A spraying drone carries its flight controller on a small deck over a round hatch in the frame's top plate. Leads come up through the hatch to sockets on all four sides of the controller.

Datum: the hatch's centre, x to the right, y to the tail.
- Hatch: 156 mm across. The deck lies flat on the plate around it.
- Fixing points: M3 screws at (±25, ±89).
- Controller: 48 × 72 mm, 87 g, taped down at the centre, its long side along y.
- One lead climbs from the hatch toward a power module whose near face is at y = 111, passing y = 88 at x = 7.
- Keep clear of 7 mm screw heads at (±57, ±92) and (±92, ±57), and of a radio whose near face is at x = −93.
- Sheltered, but vibrating. 500 a year.

The deck has to bridge a 156 mm hatch, let leads through on four sides and miss eight screw heads. The load is only 87 g, so a flat 2 mm sheet of 7075 is enough. Laser cutting gives every opening in one operation and needs no tool.

The outline is 168 × 194 mm, so it overlaps the hatch by 6 mm at the sides. Its corners are cut at 45°, which leaves about 2.5 mm to the nearest screw heads.

Four slots, 52 × 18 mm, lie over the hatch, one beside each side of the controller. They start 22 to 23 mm from its case, which leaves room for plugs and the bend of the leads. The rear slot opens to the edge through a 30 mm notch, so that the power module's lead can climb out toward the tail without crossing the deck's edge. Four 3.4 mm holes take the M3 screws.

CAD program (FreeCAD, mm):

```python
"""Deck."""

import FreeCAD as App
import Part
from FreeCAD import Vector

CLEAR = {3: 3.4, 4: 4.5, 5: 5.5}  # ISO 273 clearance holes
PLATE_T = 2
DECK_PLAN = [(43, -97), (84, -56), (84, 56), (43, 97)]
PLATE_CORNER = 8
DECK_SLOT, DECK_SLOT_X, DECK_SLOT_Y, DECK_NOTCH = (52, 18), 56, 67, (30, 40)
DECK_POST = (25, 89)


def both(half):
    """An outline from its right half."""
    return list(half) + [(-x, y) for x, y in half[::-1]]


def corners(at):
    return [(at[0] * i, at[1] * j) for i, j in ((1, 1), (-1, 1), (-1, -1), (1, -1))]


def slot(length, width):
    r = width / 2
    x = length / 2 - r
    wire = Part.Wire([
        Part.LineSegment(Vector(-x, -r, 0), Vector(x, -r, 0)).toShape(),
        Part.Arc(Vector(x, -r, 0), Vector(x + r, 0, 0), Vector(x, r, 0)).toShape(),
        Part.LineSegment(Vector(x, r, 0), Vector(-x, r, 0)).toShape(),
        Part.Arc(Vector(-x, r, 0), Vector(-x - r, 0, 0), Vector(-x, -r, 0)).toShape(),
    ])
    return Part.Face(wire).extrude(Vector(0, 0, PLATE_T))


points = [Vector(x, y, 0) for x, y in both(DECK_PLAN)]
plate = Part.Face(Part.makePolygon(points + points[:1])).extrude(Vector(0, 0, PLATE_T))
upright = [e for e in plate.Edges if e.BoundBox.ZLength > PLATE_T / 2]
plate = plate.makeFillet(PLATE_CORNER, upright)

for x, y in corners(DECK_POST):
    plate = plate.cut(Part.makeCylinder(CLEAR[3] / 2, PLATE_T, Vector(x, y, 0)))

across = slot(*DECK_SLOT)
along = across.rotated(Vector(0, 0, 0), Vector(0, 0, 1), 90)
for side in (1, -1):
    plate = plate.cut(across.translated(Vector(0, side * DECK_SLOT_Y, 0)))
    plate = plate.cut(along.translated(Vector(side * DECK_SLOT_X, 0, 0)))

notch = Part.makeBox(*DECK_NOTCH, PLATE_T, Vector(-DECK_NOTCH[0] / 2, DECK_SLOT_Y, 0))
result = plate.cut(notch).removeSplitter()
Part.show(result)
```
